Background: a hobby servo reduces its motor's speed in four steps. This wheel receives the third, 3.5 : 1, and hands the torque to the pinion fixed under it. Heights are from the wheel's underside.

Requirements:
- Mesh with a hardened pinion of 10 teeth, module 0.4, profile shift +0.4, at 9 mm centres. Its teeth stand from z -0.55 to 2.15.
- Join a coaxial pinion of 12 teeth, module 0.5, shift +0.3, 7.25 mm across, whose teeth can run on into the wheel. The joint must carry full torque and never slip.
- Transmit 0.38 N m at stall, with shocks from the road wheels.
- Stay inside a radius of 7.6 mm, where a fixed post stands, and between the output wheel at z -0.6 and a fixed boss at z 2.15.
- Run in grease; 50,000 a year.

Ratio and centres give 35 teeth. With a shift of -0.4 against the pinion's +0.4, the wheel is 14.4 mm across and clears the post by 0.4 mm.

The height leaves a 2 mm face. The tooth load is 0.38 / 0.007 = 54 N, and with a form factor near 0.33 the root sees 54 / (2 x 0.4 x 0.33) = 205 MPa. Brass would stand that, but against the hardened pinion its flanks would see about 1,150 MPa and wear. I use 42CrMo4 bar tempered to about 30 HRC, which can still be turned and hobbed and needs no hardening afterwards that would distort a thin disc.

For the joint I ream a 5.5 mm bore and broach twelve slots out to 6.3 mm, shaped like the pinion's own teeth. They take 0.38 / 0.00295 = 129 N over roughly 10 mm², 13 MPa. A press of 0.04 mm across the tips only holds the wheel in place.

The model, in build123d:

```python
"""Third wheel, drawn upside down: z = 0 is its upper face, and z = 2 its underside, where the pinion enters the chamfered bore."""

import math
from build123d import *

MESH_3 = (0.4, 10, 35, 0.4, 0.02)
MESH_4 = (0.5, 12, 34, 0.3, 0.015)  # of the pinion under this wheel. Both meshes: module, pinion teeth, wheel teeth, profile shift, backlash off each tooth
PRESSURE_ANGLE = 20
TIP_CUT = 0.025  # off the tips of the teeth
GEAR_CHAMFER = 0.1
PRESS = 0.02
WHEEL_3_H = 2
SEAT_3 = (MESH_4, 5.5, 6.3, 180 / MESH_4[1], 2 * PRESS)


def level(z, down=False):
    """A sketch plane at that height, facing up or down."""
    return Plane((0, 0, z), x_dir=(1, 0, 0), z_dir=(0, 0, -1 if down else 1))


def turned(points, mode=Mode.ADD):
    """A half section of (diameter, z), revolved about z."""
    with BuildSketch(Plane.XZ) as half:
        Polygon(*[(d / 2, z) for d, z in points], align=None)
    revolve(half.sketch, Axis.Z, mode=mode)


def pinion_of(mesh):
    return mesh[0], mesh[1], mesh[3], mesh[4]


def wheel_of(mesh):
    return mesh[0], mesh[2], -mesh[3], mesh[4]


def tip_d(module, teeth, shift, _):
    return module * (teeth + 2 + 2 * shift) - 2 * TIP_CUT


def half_tooth(module, teeth, shift, backlash, r):
    """Half the angle that an involute tooth spans at radius r."""
    pressure, pitch_r = math.radians(PRESSURE_ANGLE), module * teeth / 2
    involute = lambda radius: math.tan(a := math.acos(min(pitch_r * math.cos(pressure) / radius, 1))) - a
    tooth = module * (math.pi / 2 + 2 * shift * math.tan(pressure)) - backlash
    return tooth / (2 * pitch_r) + involute(pitch_r) - involute(r)


def cut_teeth(module, teeth, shift, backlash, z0, z1):
    """Involute tooth gaps from z0 to z1; a tooth points along +x."""
    root_r, out_r = module * (teeth / 2 + shift - 1.25), tip_d(module, teeth, shift, backlash) / 2 + 0.02
    half_gap = lambda r: math.pi / teeth - half_tooth(module, teeth, shift, backlash, r)
    polar = lambda r, side: (r * math.cos(half_gap(r)), side * r * math.sin(half_gap(r)))
    foot_r = root_r + module / 4
    radii = [foot_r + (out_r - foot_r) * k / 5 for k in range(6)]
    with BuildSketch() as gap:
        with BuildLine():
            for side in (1, -1):
                Spline([polar(r, side) for r in radii])
            ThreePointArc(polar(foot_r, 1), (root_r, 0), polar(foot_r, -1))
            Polyline(polar(out_r, 1), (out_r + module, 0), polar(out_r, -1))
        make_face()
    with BuildSketch(level(z0)) as gaps:
        with PolarLocations(0, teeth, start_angle=180 / teeth):
            add(gap.sketch)
    extrude(gaps.sketch, z1 - z0, dir=(0, 0, 1), mode=Mode.SUBTRACT)


def broach_outline(seat):
    """Corners of the broach that cuts a slot for each of a pinion's stubs."""
    mesh, bore_d, seat_d, angle, _ = seat
    flank = [(r, half_tooth(*pinion_of(mesh), r)) for r in (bore_d / 2 - PRESS, (bore_d + seat_d) / 4, seat_d / 2)]
    slot = [*[(r, -a) for r, a in flank], (seat_d / 2, 0), *flank[::-1]]
    starts = [math.radians(angle + 360 * k / mesh[1]) for k in range(mesh[1])]
    return [(r * math.cos(start + a), r * math.sin(start + a)) for start in starts for r, a in slot]


def cut_slots(seat, z0, z1):
    with BuildSketch(level(z0)) as slots:
        Polygon(*broach_outline(seat), align=None)
    extrude(slots.sketch, z1 - z0, dir=(0, 0, 1), mode=Mode.SUBTRACT)


def disc_outline(d, height):
    c = GEAR_CHAMFER
    return [(d - 2 * c, 0), (d, c), (d, height - c), (d - 2 * c, height)]


def plain_wheel(mesh, height, seat):
    bore_d = seat[1]
    with BuildPart() as wheel:
        turned([(bore_d, 0), *disc_outline(tip_d(*wheel_of(mesh)), height), (bore_d + 2 * GEAR_CHAMFER, height), (bore_d, height - GEAR_CHAMFER)])
        cut_teeth(*wheel_of(mesh), 0, height)
        cut_slots(seat, 0, height)
    return wheel.part


WHEEL_3 = (MESH_3, WHEEL_3_H, SEAT_3)

result = plain_wheel(*WHEEL_3)
```
